A shallow vacuum box, open below, is closed by a removable plate that staff change by hand. Something must seal the joint. The box is 370 x 395 mm with 16 mm corner radii, and its rim is 16 mm wide all round. From the box's centre, four M6 hand screws cross the rim at x = ±177, y = ±110, and two 6 mm dowels at x = ±177, y = 30. The vacuum is only about 5 kPa, but the plate is not perfectly flat and the screws are finger-tight. Warm cakes hang below, and crumbs are wiped off daily. Twelve machines a year need one each.

Finger-tight screws and an uneven plate call for something soft that seals at low pressure. I use closed-cell, food-grade foam, 3 mm thick: it takes up no water, and squeezing it by 30% to 2.1 mm leaves room for the plate's unevenness.

It is a one-piece frame with the rim's outline and a 338 x 363 mm window with 11 mm corners, so there is no joint to leak. Laser cutting suits twelve a year without a die.

Six 6.6 mm holes clear the screws and dowels. They lie in the middle of the 16 mm band and leave 4.7 mm of foam on each side.

Once the vacuum is on, it helps: 5 kPa over the window pulls the plate up with about 610 N. The frame is glued to the box so that it stays put when the plate slides out.

The model, in CadQuery:

```python
"""Gasket."""

import cadquery as cq

SIDES = (-1, 1)
CLEARANCE = {3: 3.4, 4: 4.5, 5: 5.5, 6: 6.6, 8: 9, 10: 11, 14: 15}


def square(x, y, w, h):
    return [(x + i * w / 2, y + j * h / 2) for i in SIDES for j in SIDES]


GASKET_T = 3
BOX_W, BOX_L, BOX_WALL = 370, 395, 16
ROOM_X, ROOM_Y = BOX_W / 2 - BOX_WALL, BOX_L / 2 - BOX_WALL
KNOB_AT, DOWEL_AT = square(0, 0, BOX_W - BOX_WALL, 220), [(s * (BOX_W - BOX_WALL) / 2, 30) for s in SIDES]

room = (
    cq.Workplane("XY")
    .rect(2 * ROOM_X, 2 * ROOM_Y)
    .extrude(GASKET_T)
    .edges("|Z")
    .fillet(11)
)

result = (
    cq.Workplane("XY")
    .rect(BOX_W, BOX_L)
    .extrude(GASKET_T)
    .edges("|Z")
    .fillet(16)
    .cut(room)
    .copyWorkplane(cq.Workplane("XY", origin=(0, 0, GASKET_T)))
    .pushPoints(KNOB_AT + DOWEL_AT)
    .hole(CLEARANCE[6])
)
```
